- Leads motor current from a brush spring, through a nylon end cap, to a circuit board; it also helps to hold that board.
- z = 0 is the cap's inner face, positive outward.
- Cap: slot 1.97 x 0.97 from z = 0 to 2.8, shared with the spring's 0.2 mm tail.
- Spring: a strip 2.5 high, soldered to the terminal between z = -2.8 and -0.3.
- Board: z = 2.8 to 4.4, plated hole 2.4 across, soldered on the outer side with a fillet 1.6 high.
- It must not pull out through the cap.
- Current: 1.33 A continuous, 3 A peak.
- 60,000 a year.

This is a flat conductor that must solder well, so it is blanked from brass strip and tinned. No bend is needed.

The 0.8 mm sheet and the 0.2 mm tail make 1.0 in a 0.97 slot, and the 2 mm tab is 0.03 over the slot's other side. The nylon therefore grips both until the board is soldered on. The tab's diagonal is 2.15, so it enters the 2.4 hole without forming.

Inside the cap the strip widens to a 3.6 mm head. Its shoulders, 0.8 on each side, stop against the cap, and the soldered board traps it from outside. The head is 2.8 high, which backs the spring over its full height.

At 3 A the tab carries 1.9 A/mm², so heat plays no part in its size. It ends 3.3 above the board, beyond the solder. Both ends have rounded corners.

CAD program (CadQuery, mm):

```python
"""Terminal. Flat, with the shoulder that stops in the cap at y = 0 and the solder tab along +Y, which is the brief's +z.

HOLDER_Z, LEAF_Z and TERMINAL_END count from the front of the motor's can; the brief's z = 0 is at 20.5 there.
"""

import cadquery as cq

HOLDER_Z = 20.5
TERMINAL_W = 2
TERMINAL_T = 0.8
TERMINAL_END = 28.2
TERMINAL_HEAD_W = 3.6
LEAF_Z = 17.7

head = cq.Workplane("XY", origin=(0, LEAF_Z - HOLDER_Z, 0)).box(
    TERMINAL_HEAD_W, HOLDER_Z - LEAF_Z, TERMINAL_T, centered=(True, False, False)
)
tab = cq.Workplane("XY").box(
    TERMINAL_W, TERMINAL_END - HOLDER_Z, TERMINAL_T, centered=(True, False, False)
)
terminal = head.union(tab).edges("|Z").edges("<Y or >Y").fillet(0.6)

result = terminal
```
